This is the held, flexing gear of a strain wave reducer: 200 external teeth, module 0.3, 20 degrees. Let z = 0 be the bearing ring's face that it rests on.

- Clamp: that ring (110 mm outside, 88 inside) and a flange at z = 3.3, whose 110 mm bore, from z = -3 to 3.3, centres you with 0.006 mm of play on the diameter. On 102 mm: twelve M4 bolts from 15 degrees, M3 screws at 30 and every 90, a 3 mm dowel at 150. An O-ring seals each face at 90 to 93 mm.
- Flexible bearing: 60 mm outside, z = -28.5 to -19.5, lifting you 0.33 mm twice a turn, 2.1 thousand million times.
- Mating gear: tip radius 30.975, working depth 0.38 mm, z = -30.5 to -17.5.
- A 56.5 mm hub stands inside, from z = -6.5 upward.
- A strain film, 68 to 81 mm across, needs about 300 microstrain at 204 Nm. Its 8.6 mm wide boards leave across the front at 60 and 240 degrees.

Shock: 369 Nm. Yearly: 2,000.

The hub blocks the middle, so the gear is a hat: a thin sleeve, a diaphragm turned outward and a 3.3 mm clamped rim.

The sleeve is 0.4 mm thick. At 369 Nm its shear is 369,000 / (2π × 30.2² × 0.4) = 161 MPa. The 0.45 mm diaphragm gives the film 310 microstrain at 204 Nm and radius 38.3 mm. Rounded knees join the two.

Under the teeth the wall is 0.555 mm over the bearing's middle, for low bending stress. The bent sleeve flares, so the teeth sink by 0.11 mm toward the mouth.

The steel is 42CrMo4, turned from hollow bar that is already heat treated, because a later quench would warp such walls. The sleeve is thinned and hobbed on a mandrel, then peened against fatigue.

Two channels, 9 mm wide and 0.8 deep, let the film's boards and cables lie below the rim's face. Resin levels them for the O-ring.

CAD program (CadQuery, mm):

```python
"""Flexspline. The bearing ring's face, the brief's z = 0, is at z = 42 here (RING_FRONT).
Round, as it is made. In the unit the cam springs its open end oval by 0.33 mm, which puts the teeth 0.38 mm
into the circular spline at both ends of the long axis and draws them clear on the short one."""

from math import acos, cos, degrees, pi, radians, sin, tan
import cadquery as cq

RING_FRONT = 42
RIM_FRONT = 45.3
EDGE = 0.5
FINE_EDGE = 0.3
PILOT_PLAY = 0.006
BODY_D = 110
BOLT_HOLE = 4.5  # ISO 273 for M4
FRONT_CIRCLE, FRONT_BOLTS = 102, 12
RATIO = 100
FLEX_TEETH = 2 * RATIO
MODULE, PRESSURE_ANGLE, SHIFT = 0.3, 20, 3.1
TOOTH_HEIGHT = 0.47
TIP_ROOM = 0.06
TAPER, CROWN_R = 0.016, 1000  # the sleeve flares, so the teeth sink toward its mouth, along an arc
FLEX_ROOT_R = MODULE * (FLEX_TEETH / 2 - 1.25 + SHIFT)
FLEX_TIP_R = FLEX_ROOT_R + TOOTH_HEIGHT
SLEEVE_BORE, SLEEVE_WALL, DIAPHRAGM, KNEE_R = 60, 0.4, 0.45, 2
SLEEVE_END, TEETH_END, TEETH_RUN_OUT = 12.2, 22.5, 3.5
RIM_BORE, RIM_ROOT = 88, 0.8
DIAPHRAGM_FRONT = RING_FRONT + DIAPHRAGM
CAM_WIDTH = 9
RETAINER_T = 0.5
BEARING_WIDTH = 7
REAR_BEARING = 6
CAM_REAR = REAR_BEARING + BEARING_WIDTH + RETAINER_T
BALL_PLANE = CAM_REAR + CAM_WIDTH / 2
SCREWS = 4
SCREW_HOLE = 3.4
FRONT_SCREW_ANGLE = 30
DOWEL_HOLE = 3.2  # a dowel is tight in its bearing ring only, and clocks the pieces that the pilots centre
FRONT_DOWEL_ANGLE = 150
LEAD_ANGLES = (60, 240)
CHANNEL_WIDTH = 9
CHANNEL_DEPTH = 0.8
CHANNEL_FLOOR = RIM_FRONT - CHANNEL_DEPTH


def sunk(z):
    """How much deeper the flexspline's teeth are cut at z than over the balls."""
    return TAPER * (BALL_PLANE - z) + (BALL_PLANE - z) ** 2 / (2 * CROWN_R)


FLEXSPLINE_SECTION = [
    (SLEEVE_BORE / 2, SLEEVE_END, "C", 0.2),
    (FLEX_TIP_R - sunk(SLEEVE_END), SLEEVE_END, "C", FINE_EDGE),
    (FLEX_TIP_R, BALL_PLANE),
    (FLEX_TIP_R - sunk(TEETH_END), TEETH_END),
    (SLEEVE_BORE / 2 + SLEEVE_WALL, TEETH_END + TEETH_RUN_OUT),
    (SLEEVE_BORE / 2 + SLEEVE_WALL, RING_FRONT, "R", KNEE_R),
    ((BODY_D - PILOT_PLAY) / 2, RING_FRONT, "C", FINE_EDGE),
    ((BODY_D - PILOT_PLAY) / 2, RIM_FRONT, "C", EDGE),
    (RIM_BORE / 2, RIM_FRONT, "C", FINE_EDGE),
    (RIM_BORE / 2, DIAPHRAGM_FRONT, "R", RIM_ROOT),
    (SLEEVE_BORE / 2, DIAPHRAGM_FRONT, "R", KNEE_R + SLEEVE_WALL),
]


def polar(r, angle):
    return r * cos(radians(angle)), r * sin(radians(angle))


def spaced(count, first=0):
    return [first + 360 * k / count for k in range(count)]


FRONT_BOLT_ANGLES = spaced(FRONT_BOLTS, 180 / FRONT_BOLTS)
FRONT_SCREW_ANGLES = spaced(SCREWS, FRONT_SCREW_ANGLE)


def on_circle(d, angles):
    """Places for holes on a circle."""
    return [polar(d / 2, a) for a in angles]


def half_section(corners):
    """The sketch of a half section."""
    points = [c[:2] for c in corners]
    sketch = cq.Sketch().polygon(points + points[:1])
    for r, z, kind, size in (c for c in corners if len(c) == 4):
        sketch.reset().vertices(cq.selectors.NearestToPointSelector((r, z, 0)))
        sketch.chamfer(size) if kind == "C" else sketch.fillet(size)
    return sketch.reset()


def led_in(d):
    """The diameters of a countersunk hole, and its angle."""
    return {"diameter": d, "cskDiameter": d + 2 * FINE_EDGE, "cskAngle": 90}


def tooth_thickness(r, z=BALL_PLANE):
    """The flexspline's involute tooth, across at radius r and height z."""
    pitch_r, alpha = MODULE * FLEX_TEETH / 2, radians(PRESSURE_ANGLE)
    there = acos(pitch_r * cos(alpha) / r)
    at_pitch = MODULE * pi / 2 + 2 * (SHIFT * MODULE - sunk(z)) * tan(alpha)
    return 2 * r * (at_pitch / (2 * pitch_r) + tan(alpha) - alpha - tan(there) + there)


def across(flank):
    """The corners of a tooth or gap as (radius, angle from its middle); flank lists (radius, width there) from the inside out."""
    side = [(r, degrees(width / 2 / r)) for r, width in flank]
    return [(r, -half) for r, half in side] + side[::-1]


def flex_gap(z):
    """The section at z of the gap that follows the flexspline's tooth on +x."""
    flank = [(r, 2 * pi * r / FLEX_TEETH - tooth_thickness(r, z)) for r in (FLEX_ROOT_R - sunk(z), FLEX_TIP_R + TIP_ROOM - sunk(z))]
    return [polar(r, 180 / FLEX_TEETH + half) for r, half in across(flank)]


gap = cq.Solid.makeLoft(
    [
        cq.Wire.makePolygon([cq.Vector(x, y, z) for x, y in flex_gap(z)], close=True)
        for z in (SLEEVE_END - EDGE, BALL_PLANE, TEETH_END + TEETH_RUN_OUT)
    ]
)
gaps = [gap.moved(cq.Location((0, 0, 0), (0, 0, 1), a)) for a in spaced(FLEX_TEETH)]

rim_face = cq.Workplane("XY", origin=(0, 0, RIM_FRONT))
dowel_entry = cq.Workplane(
    cq.Plane(
        origin=(*polar(FRONT_CIRCLE / 2, FRONT_DOWEL_ANGLE), RING_FRONT),
        xDir=(1, 0, 0),
        normal=(0, 0, -1),
    )
)

flexspline = (
    cq.Workplane("XZ")
    .placeSketch(half_section(FLEXSPLINE_SECTION))
    .revolve(360, (0, 0, 0), (0, 1, 0))
    .copyWorkplane(rim_face)
    .pushPoints(on_circle(FRONT_CIRCLE, FRONT_BOLT_ANGLES))
    .hole(BOLT_HOLE)
    .copyWorkplane(rim_face)
    .pushPoints(on_circle(FRONT_CIRCLE, FRONT_SCREW_ANGLES))
    .hole(SCREW_HOLE)
    .copyWorkplane(dowel_entry)
    .cskHole(**led_in(DOWEL_HOLE))
)

# The film's two tails cross the rim below its face
channel = cq.Workplane("XY", origin=(0, 0, CHANNEL_FLOOR)).box(
    BODY_D, CHANNEL_WIDTH, CHANNEL_DEPTH, centered=(False, True, False)
)
for a in LEAD_ANGLES:
    flexspline = flexspline.cut(channel.rotate((0, 0, 0), (0, 0, 1), a))

flexspline = flexspline.cut(cq.Workplane("XY").newObject(gaps))

result = flexspline
```
